- Turns on a robot's vertical axis J1 and carries its arm; 400 a year.
- Datum: J1 and the robot's mounting face; x forward, z up, mm.
- Reducer below: 222 flange at z 212, pilot 182, eight M10 on 204.
- On J1: 170 gear at z 235–251; bearing 60 × 78 × 10 from z 255, floating 1; seal 50 × 72 × 8 above; 60 pipe entering at z 290.
- J1 motor, shaft down: y 105, z 290; pilot 110, four M8 on 145; 48 pinion, its screw reaching down to z 223.
- J2 lies along y at x 155, z 465. Reducer at y −40: pilot 188, sixteen M8 on 204. Same motor type at y 25; seal 35 × 52 × 7.
- Base buffers to meet at ±162°: radius 161, z 236.
- Two J2 stop blocks, buffers ending at −54° and 212°, radius 132; two M10, two 10 mm dowels each.
- Two cable brackets, two M6 each, z 290.
- 8 mm zero pin shared with the arm, radius 120, straight above J2; the robot, about 200 kg, is hoisted by an eye above that.
- Peak torque: J1 1,225 N m, J2 1,960 N m.

The piece joins two large bores at right angles and takes blows at its stops. I choose ductile iron, sand cast: grey iron could crack at the stop dog, and a weldment would need thick plates and the same boring afterwards.

A round skirt houses the J1 gear in a cored room, bored to 176 mm, 3 mm clear of the gear all round. From it a neck 56 mm thick rises to the J2 ring, between the reducer and motor faces. At its root, about 74 mm wide, J2's peak gives 1,960 N m / (56 × 74² / 6) = about 38 MPa. A cross rib stiffens it sideways.

The J1 dog is 28 mm wide and 24 mm high, with a gusset above it, and reaches radius 183, past the middle of the buffers. Pads stand proud for the motor and the brackets, so the top needs milling only there. All machined faces look down, up or to either side, which makes four set-ups.

CAD program (CadQuery, mm):

```python
"""Turret."""

import math
import cadquery as cq

SHOULDER_X, SHOULDER_Z = 155, 465  # J2 from J1 and the mounting face
SHOULDER = (SHOULDER_X, SHOULDER_Z)
DRAFT, STOCK, LEAD = 1.5, 3, 0.5  # draft and machining stock of castings; lead-in of seats
GRIP = 0.01  # the turning ring of a bearing is so tight on its seat, and a ring that slides in iron or steel has as much play
MARK = (28, 8)
ZERO_PIN = 8
ZERO_PIN_R = 120
METRIC = {6: (1, 5), 8: (1.25, 6.8), 10: (1.5, 8.5)}  # pitch and drill
R1_OD, R1_PCD, R1_N, R1_M, R1_PILOT, R1_DEPTH = 222, 204, 8, 10, 182, 12  # hollow cycloidal, size 50C
R2_OD, R2_PCD, R2_N, R2_M, R2_PILOT, R2_DEPTH = 222, 204, 16, 8, 188, 14  # cycloidal, size 80E
BIG_PILOT, BIG_PILOT_H, BIG_PCD, BIG_M = 110, 6, 145, 8  # 2 kW
BASE_R = 123
TURRET_Z, TURRET_R, TURRET_TOP = 206, 124, 276
J1_SEAT, MOTOR_PAD_Z = 212, 290
MODULE = 2
PINION_TEETH = 22
GEAR_TEETH = 83
MOTOR1_Y = MODULE * (PINION_TEETH + GEAR_TEETH) / 2
GEAR_BEARING_Z = 255
GEAR_FLOAT = 1
PIPE_D = 60
PIPE_COLLAR = 66
DOG_R, DOG_Z, DOG_W = 183, (224, 248), 28
RING_R, J2_SEAT, MOTOR2_Y = 111, -40, 25
EYE_RISE = 138
BUFFER2_H, BUFFER2_R = 15, 132  # r from the axis
STOP_H = 48
STOP_DOWEL, STOP_DOWEL_SINK = (10, 30), 16  # two dowels take the shear of each block, and its screws the tipping
STOP2 = (42, 46, STOP_H)
STOP2_FACES = {-1: -54, 1: 212}  # the radii on which the front and rear buffers end
STOP2_HOLES, STOP2_PINS = [(-11, 4), (11, 4)], [(-11, -14), (11, -14)]
GEAR_BEARING = (60, 78, 10)
RING_DEPTH = 1.6
TUBE_SEAL = (50, 72, 8)
J2_SEAL = (35, 52, 7)
SIDES = {"+Y": (0, 1, 0), "-Y": (0, -1, 0), "+Z": (0, 0, 1), "-Z": (0, 0, -1)}


def on(side, level, at=(0, 0)):
    """The place on a face, with z pointing out of it."""
    u, v = at
    origin = (u, level, v) if side[1] == "Y" else (u, v, level)
    return cq.Location(cq.Plane(origin, (1, 0, 0), SIDES[side]))


def polar(r, angle, at=(0, 0)):
    return at[0] + r * math.cos(math.radians(angle)), at[1] + r * math.sin(math.radians(angle))


def beside(r, angle, offset, at=(0, 0)):
    """The place r along a radius and offset across it, anticlockwise."""
    return polar(offset, angle + 90, polar(r, angle, at))


def ring(pcd, n, at=(0, 0), start=None):
    """A bolt circle; an even one straddles its first axis."""
    start = (0 if n % 2 else 180 / n) if start is None else start
    return [polar(pcd / 2, start + 360 * k / n, at) for k in range(n)]


def outline(points):
    """A face through (u, v), or (u, v, corner radius), anticlockwise."""
    sketch = cq.Sketch().polygon([p[:2] for p in [*points, points[0]]])
    for u, v, r in (p for p in points if len(p) == 3):
        sketch = sketch.reset().vertices(cq.selectors.NearestToPointSelector((u, v, 0))).fillet(r)
    return sketch.reset()


def rounded(size, r, at=(0, 0), turn=0):
    return cq.Sketch().push([at]).rect(*size, turn).reset().vertices().fillet(r).reset()


def turned(profile):
    """A body of revolution about z through (diameter, z), or (diameter, z, corner radius)."""
    face = outline([(p[0] / 2, *p[1:]) for p in profile])
    return cq.Workplane("XZ").placeSketch(face).revolve(360, (0, 0), (0, 1))


def drawn(face, end, draft=DRAFT, edge=0):
    """An outline drawn along y with draft, its far edge rounded."""
    body = cq.Workplane("XZ").placeSketch(face).extrude(-end, taper=draft)
    if edge:
        body = body.faces(">Y" if end > 0 else "<Y").edges().fillet(edge)
    return body


def parted(face, low, high, draft=DRAFT, edge=0):
    """An outline drawn both ways from a parting at 0."""
    return drawn(face, low, draft, edge).union(drawn(face, high, draft, edge))


def placed(tool, side, level, places):
    return cq.Compound.makeCompound([tool.val().moved(on(side, level, at)) for at in places])


def pocket(side, level, at, size, r, depth, turn=0):
    """turn: degrees about its middle"""
    tool = cq.Workplane("XY").rect(*size).extrude(-depth).edges("|Z").fillet(r)
    return placed(tool.rotate((0, 0, 0), (0, 0, 1), turn), side, level, [at])


def seat(side, level, at, d, depth, fit=False):
    """A bore; a fit has a lead-in."""
    mouth = [(d, -LEAD), (d + 2 * LEAD, 0)] if fit else [(d, 0)]
    return placed(turned([(0, -depth), (d, -depth), *mouth, (0, 0)]), side, level, [at])


def drilled(side, level, places, d, depth):
    return placed(turned([(0, -depth), (d, -depth), (d, 0), (0, 0)]), side, level, places)


def stepped(side, level, places, d, depth, pilot, deep):
    """Holes that are finished to a depth, with the pilot drill's end below."""
    tip = -deep - pilot / 2 * math.tan(math.radians(20))
    return placed(turned([(0, tip), (pilot, -deep), (pilot, -depth), (d, -depth), (d, 0), (0, 0)]), side, level, places)


def reamed(side, level, places, d, depth):
    return stepped(side, level, places, d, depth, round(d - 0.2, 1), depth + 1)


def tapped(side, level, places, m, depth, fine=0):
    pitch, drill = (fine, m - fine) if fine else METRIC[m]
    return stepped(side, level, places, m, depth, drill, depth + 2 * pitch)


def zero_mark(side, level, r, angle, depth=6, at=(0, 0), size=MARK):
    """A notch from r outward. At the joint's zero a gauge blade enters it and its mate on the next link."""
    return pocket(side, level, polar(r + size[0] / 2, angle, at), size, size[1] / 2 - 0.5, depth, turn=angle)


def fixture_holes(level, places, depth):
    """They hold the casting on the mill's table, and are shut afterwards by set screws with sealant."""
    return [drilled("+Z", level, places, METRIC[10][1], depth), tapped("+Z", level, places, 10, 16)]


def by_stop2(sense, places):
    """Places under the front (-1) or rear (1) J2 stop: u runs outward from its middle, and v toward its buffer."""
    return [beside(BUFFER2_R + u, STOP2_FACES[sense], sense * (BUFFER2_H + STOP2[1] / 2 - v), SHOULDER) for u, v in places]


MAST_SCREWS, STAY_SCREWS = [(-72, -12), (-46, -12)], [(-58, -52), (-58, -32)]
J1_OUTLET, J2_PORTS = (-10, -52), ring(152, 2, SHOULDER, 90)
EYE = (SHOULDER_X, SHOULDER_Z + EYE_RISE)


def turret_body():
    neck = [(36, 262), (112, 262), (112, 298, 30), (176, 330, 30), (215, 400), (60, 480), (36, 400, 150)]
    ear = (STOP2[0] + 30, STOP2[1] + 4)
    lug = [(EYE[0] - 26, EYE[1] - 42), (EYE[0] + 26, EYE[1] - 42), (EYE[0] + 15, EYE[1] + 17, 16), (EYE[0] - 15, EYE[1] + 17, 16)]
    rib = (
        cq.Workplane("YZ", origin=(60, 0, 0))
        .polyline([(-84, 268), (72, 268), (14, 350), (-28, 340)])
        .close()
        .extrude(30)
        .intersect(parted(cq.Sketch().push([(75, 320)]).rect(16, 120).reset(), -90, 90))
    )
    body = (
        turned([(0, TURRET_Z), (2 * TURRET_R, TURRET_Z), (2 * TURRET_R, TURRET_TOP, 7), (0, TURRET_TOP + 6)])
        .union(turned([(0, 211), (68, 213, 5), (68, 270), (0, 270)]).translate((0, MOTOR1_Y, 0)))  # round the pinion
        .union(parted(rounded((140, 34), 5, (0, MOTOR_PAD_Z - 11)), -20, 175, 1.1, 1.5))  # motor pad
        .union(parted(rounded((138, 32), 6, (-19, MOTOR_PAD_Z - 11.5)), -68, 30, 1.1, 3))  # bracket pad
        .union(parted(rounded((DOG_R - 100, DOG_Z[1] - DOG_Z[0]), 4, (DOG_R / 2 + 50, sum(DOG_Z) / 2)), -DOG_W / 2, DOG_W / 2, edge=2))
        .union(parted(outline([(100, 236), (144, 236), (144, 272, 20), (100, 300)]), -9, 9, edge=3))  # the dog's gusset
        .union(parted(outline(neck), -35, 21, edge=6))
        .union(rib)  # rib across the neck
        .union(parted(cq.Sketch().push([SHOULDER]).circle(RING_R + 1).reset(), J2_SEAT - STOCK, MOTOR2_Y + STOCK, edge=3))
    )
    for sense, angle in STOP2_FACES.items():
        middle = by_stop2(sense, [(-15, -2)])[0]
        body = body.union(parted(rounded(ear, 6, middle, angle), J2_SEAT - STOCK + 0.5, 6, edge=2))
    body = body.union(parted(outline(lug), -11, 11, edge=3))
    gear_room = turned([(0, -42), (162, -42, 4), (166, 0), (0, 0)])
    return body.cut(placed(gear_room, "-Y", J2_SEAT - STOCK, [SHOULDER]))  # J2 gear room


def turret_core():
    return turned([(0, 160), (172, 163), (170, GEAR_BEARING_Z - 4, 4), (0, GEAR_BEARING_Z - 4)])


TURRET_JIG = fixture_holes(TURRET_TOP + 3, ring(R1_PCD, 3, start=30), 82)
TURRET_CUTS = [
    zero_mark("-Z", TURRET_Z, BASE_R - 5, 0),  # J1 zero mark
    seat("-Z", TURRET_Z, (0, 0), R1_OD + 4, J1_SEAT - TURRET_Z),  # J1 flange seat
    seat("-Z", GEAR_BEARING_Z - 5, (0, 0), 160, 4),  # J1 gear room roof
    seat("-Z", J1_SEAT, (0, 0), 176, GEAR_BEARING_Z - 1 - J1_SEAT),  # J1 gear room
    seat("-Z", J1_SEAT, (0, 0), R1_PILOT, R1_DEPTH + 1, True),  # J1 pilot
    seat("-Z", GEAR_BEARING_Z - 1, (0, 0), PIPE_D, 44, True),  # stand pipe bore
    seat("-Z", GEAR_BEARING_Z - 1, (0, 0), GEAR_BEARING[1] + GRIP, GEAR_BEARING[2] + 1 + GEAR_FLOAT, True),  # gear bearing seat
    seat("-Z", GEAR_BEARING_Z + GEAR_BEARING[2] + GEAR_FLOAT, (0, 0), TUBE_SEAL[1], TUBE_SEAL[2] + 2 - GEAR_FLOAT, True),  # tube seal seat
    seat("-Z", MOTOR_PAD_Z, (0, 0), PIPE_COLLAR + 2, 6),  # stand pipe face
    tapped("-Z", J1_SEAT, ring(R1_PCD, R1_N), R1_M, 21),  # J1 case screws
    *(pocket("-Y", J2_SEAT - STOCK, *by_stop2(sense, [(-12, -2)]), (74, 58), 11, STOCK, turn=angle) for sense, angle in STOP2_FACES.items()),  # stop faces
    seat("-Y", J2_SEAT - STOCK, SHOULDER, R2_OD + 4, STOCK),  # J2 flange seat
    seat("-Y", -2, SHOULDER, 152, 7),  # J2 gear room floor
    seat("-Y", J2_SEAT, SHOULDER, 172, 45),  # J2 gear room
    seat("-Y", J2_SEAT, SHOULDER, R2_PILOT, R2_DEPTH + 1, True),  # J2 pilot
    seat("-Y", 5, SHOULDER, 44, 24),  # J2 input way
    seat("-Y", 5, SHOULDER, J2_SEAL[1], J2_SEAL[2] + 1, True),  # J2 seal seat
    tapped("-Y", J2_SEAT, ring(R2_PCD, R2_N, SHOULDER), R2_M, 18),  # J2 case screws
    tapped("-Y", J2_SEAT, by_stop2(-1, STOP2_HOLES) + by_stop2(1, STOP2_HOLES), 10, 17.5),  # J2 stop screws
    reamed("-Y", J2_SEAT, by_stop2(-1, STOP2_PINS) + by_stop2(1, STOP2_PINS), STOP_DOWEL[0], STOP_DOWEL_SINK),  # J2 stop dowels
    drilled("-Y", -12, [EYE], 14, 24),  # lifting eye
    reamed("-Y", -12, [polar(ZERO_PIN_R, 90, SHOULDER)], ZERO_PIN, 24),  # J2 zero pin hole
    seat("+Y", MOTOR2_Y + STOCK + 1, SHOULDER, R2_OD + 6, STOCK + 1),  # J2 motor face
    seat("+Y", MOTOR2_Y, SHOULDER, BIG_PILOT, BIG_PILOT_H + 1, True),  # J2 motor pilot
    tapped("+Y", MOTOR2_Y, ring(BIG_PCD, 4, SHOULDER), BIG_M, 15),  # J2 motor screws
    tapped("+Y", MOTOR2_Y, J2_PORTS, 10, 23, 1),  # J2 grease ports
    pocket("+Z", MOTOR_PAD_Z + 7, (-7, 112), (146, 146), 9, 7),  # motor pad
    pocket("+Z", MOTOR_PAD_Z + 7, (-39, -10), (116, 130), 11, 7),  # bracket pad
    seat("+Z", MOTOR_PAD_Z, (0, MOTOR1_Y), BIG_PILOT, BIG_PILOT_H + RING_DEPTH, True),  # J1 motor pilot
    seat("+Z", MOTOR_PAD_Z - 7, (0, MOTOR1_Y), 54, 61),  # pinion pocket
    tapped("+Z", MOTOR_PAD_Z, ring(BIG_PCD, 4, (0, MOTOR1_Y)), BIG_M, 16),  # J1 motor screws
    tapped("+Z", MOTOR_PAD_Z, MAST_SCREWS + STAY_SCREWS, 6, 12),  # bracket screws
    drilled("+Z", MOTOR_PAD_Z, [J1_OUTLET], 9, 38),  # J1 grease way
    tapped("+Z", MOTOR_PAD_Z, [J1_OUTLET], 10, 11, 1),  # J1 grease outlet
]

turret = turret_body().cut(turret_core())
for tool in TURRET_JIG + TURRET_CUTS:
    turret = turret.cut(tool)

result = turret
```
